Background: a shuttle's 2 mm steel skirt has a round-topped wheel arch with a raw edge. The arch needs a lining behind it that stiffens the edge and closes the gap round the wheel.
- Arch: 190 wide, half-round top with its crown 193 above the rail, straight sides down to the skirt's lower edge at 30
- Wheel: 155 diameter, 40 wide, axle on the arch's centre line at 93 above the rail; it moves 14.4 up and 35.6 down
- The wheel's inner face lies 33 behind the skirt's inner face
- A sensor beam passes through the arch at 189 above the rail and must stay free
- Deck underside at 208
- Painted together with the skirt; dry indoor use
- 800 a year

The lining mustn't take any of the opening: the raised tyre reaches 184.9 and the beam passes at 189, only 4 mm under the crown. So the strip lies behind the skirt with its inner face flush with the arch's edge, 190 wide inside and 194 outside.

It is 2 mm DC01, a soft sheet that rolls easily and welds to the skirt. A plain strip is laser-cut and rolled to a half round of 95 mm inner radius, with two straight legs of 68 mm down to the skirt's edge. The flat length is π × 96 + 2 × 68 = 438 mm.

The strip is 33 mm deep, so it ends level with the wheel's inner face and covers the tyre's whole width behind the skirt. The tyre keeps 17.5 mm at each side and 8 mm at the crown when it is fully up.

CAD program (CadQuery, mm):

```python
"""Big liner. Welded behind the edge of a big arch; y is the height above the rail, z = 0 the middle of its depth."""

import cadquery as cq

WIDTH = 1050
SKIRT_Z, DECK_Z = 30, 210
SHELL_T = 2
BIG_ARCH_W, BIG_ARCH_Z = 190, 193
BIG_LINER_W = 33

liner = (
    cq.Workplane("XY")
    .slot2D(2 * (BIG_ARCH_Z + SHELL_T), BIG_ARCH_W + 2 * SHELL_T, 90)
    .slot2D(2 * BIG_ARCH_Z, BIG_ARCH_W, 90)
    .extrude(BIG_LINER_W / 2, both=True)
    .intersect(
        cq.Workplane("XY", origin=(0, SKIRT_Z, 0))
        .box(WIDTH, DECK_Z, 2 * BIG_LINER_W, centered=(True, False, True))
    )
)

result = liner
```
